A spraying drone of 27.7 kg stands on two runners. From the runner's middle, leg clamps of 20 mm bore and 54 mm length sit at ±67 mm, each with two M3 bolts through the runner, 23° from level, at ±48 and ±86 mm. Outside the clamps, each end needs room for a push-on foam sleeve 160 mm long with an 18.5 mm bore, which is what touches the ground; rubber plugs close the ends. In a level drop of 100 mm each end takes about 1.2 kN, centred on its sleeve. If something has to bend in a worse landing, it should be this piece and not the legs. It works in mud and wet grass, and 2,000 are needed a year.

The clamps end 94 mm from the middle. With a 6 mm gap and a 160 mm sleeve, each half comes to 260 mm, so the runner is 520 mm long.

It is a sawn 20 x 1.5 mm tube in 6061-T6, anodised. In the drop the load acts about 86 mm outside the clamp: 1,200 N x 0.086 m = 103 N m, over a section of 375 mm³, is about 275 MPa. The alloy yields near 275 MPa. That leaves no margin, and I accept it because the runner is meant to give way first and comes off with its bolts. A drop test must show whether 100 mm leaves it straight.

Four 3.4 mm cross holes take the clamp bolts. The outer ones lie only 8 mm inside the clamps' edge, but the holes run 23° from level, so they miss the top and bottom of the tube, where bending stresses it most.

The part in build123d (millimetres):

```python
"""Skid, the runner. x runs along it from its middle, and z along the clamp bolts, which lie 23 degrees from level on the drone."""

import math
from build123d import *

def tan(degrees):
    return math.tan(math.radians(degrees))


CLEAR = {3: 3.4, 4: 4.5, 5: 5.5}
LEG_D = 20
LEG_WALL = 1.5
LEG_X = 67
SKID_L = 520
SKID_BOLTS = [(-19, 0), (19, 0)]


def rod(d, start, end, mode=Mode.ADD, d_end=None):
    """A cylinder or cone from point to point."""
    start, end = Vector(start), Vector(end)
    plane, length = Plane(start, z_dir=end - start), (end - start).length
    add(Solid.make_cone(d / 2, d_end / 2, length, plane) if d_end else Solid.make_cylinder(d / 2, length, plane), mode=mode)


def bore(d, start, end):
    rod(d, start, end, Mode.SUBTRACT)


def posts(places, d, z0, z1, draft=0, mode=Mode.ADD):
    """Upright bosses, d across at z0, that widen toward z1 by the draft."""
    for x, y in places:
        rod(d, (x, y, z0), (x, y, z1), mode, draft and d + 2 * abs(z1 - z0) * tan(draft))


def holes(places, d, z0, z1, draft=0):
    posts(places, d, z0, z1, draft, Mode.SUBTRACT)


SKID_HOLES = [(leg + x, 0) for leg in (-LEG_X, LEG_X) for x, _ in SKID_BOLTS]

with BuildPart() as part:
    rod(LEG_D, (-SKID_L / 2, 0, 0), (SKID_L / 2, 0, 0))
    bore(LEG_D - 2 * LEG_WALL, (-SKID_L / 2, 0, 0), (SKID_L / 2, 0, 0))
    holes(SKID_HOLES, CLEAR[3], -LEG_D, LEG_D)

result = part.part
```
